A tracked carrier rolls on its own chain track and also supports the track's upper run. One roller design is to serve both places, 1,200 a year. Widths are from the track's centre line.

- The roller's axis lies 50 mm from the track's inner face.
- Guide horns on the centre line are 10 mm wide and 17 mm high.
- Openings in the track lie from 5 to 13 mm on either side; beyond them the face is flat, with a hinge every 40 mm.
- Two 6202 bearings, 35 x 11 mm, have their outer faces at 19 mm. Each is held by a corrugated spring ring, 10 mm wide, with free waves 1.2 mm high that want 0.4 mm of squeeze on the diameter.
- Peak load 2.3 kN; mud, damp and up to 25 K of warming.
- It should be light and need no lubrication on the track.

Acetal runs dry on the track, weighs little and turns well from rod, so this quantity needs no mould.

The wheel is 100 mm across and 38 mm wide, flush with its bearings. A groove 14 mm wide and 19 mm deep clears each horn by 2 mm at the sides and tip. After a 1 mm edge chamfer, each rim reaches to 18 mm and so bears on 5 mm of solid track. At 2.3 kN that is 230 N per mm of width, and a contact pressure of nearly 60 MPa on the flat. Yield is 65 MPa, and the pressure is higher at the hinges, so the rims must be tested for dents.

A plain press fit would loosen as the plastic grows. The seats are 35 + 2.4 - 0.4 = 37 mm, for the spring rings. Damp and 25 K open them by about 37 x (0.002 + 0.00275) = 0.18 mm, less than the 0.4 mm of squeeze. Shoulders with a 29 mm bore locate the outer rings and clear the inner ones.

The model, in build123d:

```python
"""Wheel."""

from build123d import *

LEAD_IN = 0.5
WHEEL_D = 100
WHEEL_W = 38
WHEEL_EDGE = 1
GROOVE_W, GROOVE_DEPTH, DISH_RIM = 14, 19, 9
RING_WAVE = 1.2
RING_SQUEEZE = 0.4
B6202 = (15, 35, 11)
BEARING_SPAN = WHEEL_W


def outline(*corners, plane=Plane.XY):
    """A polygon; a corner's third number is its radius."""
    with BuildSketch(plane) as sketch:
        with BuildLine():
            Polyline([corner[:2] for corner in corners], close=True)
        make_face()
        for x, y, *radius in corners:
            if radius:
                fillet(sketch.vertices().sort_by_distance((x, y, 0))[0], radius[0])
    return sketch.sketch


def half_section(*corners):
    """The half section of a round piece from (diameter, z); a corner's third number is its chamfer."""
    plain = [Vector(corner[0] / 2, corner[1]) for corner in corners]
    points = []
    for k, (here, corner) in enumerate(zip(plain, corners)):
        neighbours = (plain[k - 1], plain[(k + 1) % len(plain)])
        points += [here + (other - here).normalized() * corner[2] for other in neighbours] if corner[2:] else [here]
    return outline(*[(p.X, p.Y) for p in points], plane=Plane.XZ)


diameter = WHEEL_D
width = WHEEL_W
bearing = B6202

seat, dish, root = bearing[1] + 2 * RING_WAVE - RING_SQUEEZE, diameter - 2 * DISH_RIM, diameter - 2 * GROOVE_DEPTH
face, web, shoulder = width / 2, BEARING_SPAN / 2, BEARING_SPAN / 2 - bearing[2]
dished = [(dish, face), (dish - 2 * (face - web), web)] if face > web else []
with BuildPart() as wheel:
    revolve(half_section((root, 0), (root, GROOVE_W / 2), (diameter, GROOVE_W / 2), (diameter, face, WHEEL_EDGE), *dished,
                         (seat, web, LEAD_IN), (seat, shoulder), (bearing[1] - 6, shoulder), (bearing[1] - 6, 0)), Axis.Z)
    mirror(about=Plane.XY)

result = wheel.part
```
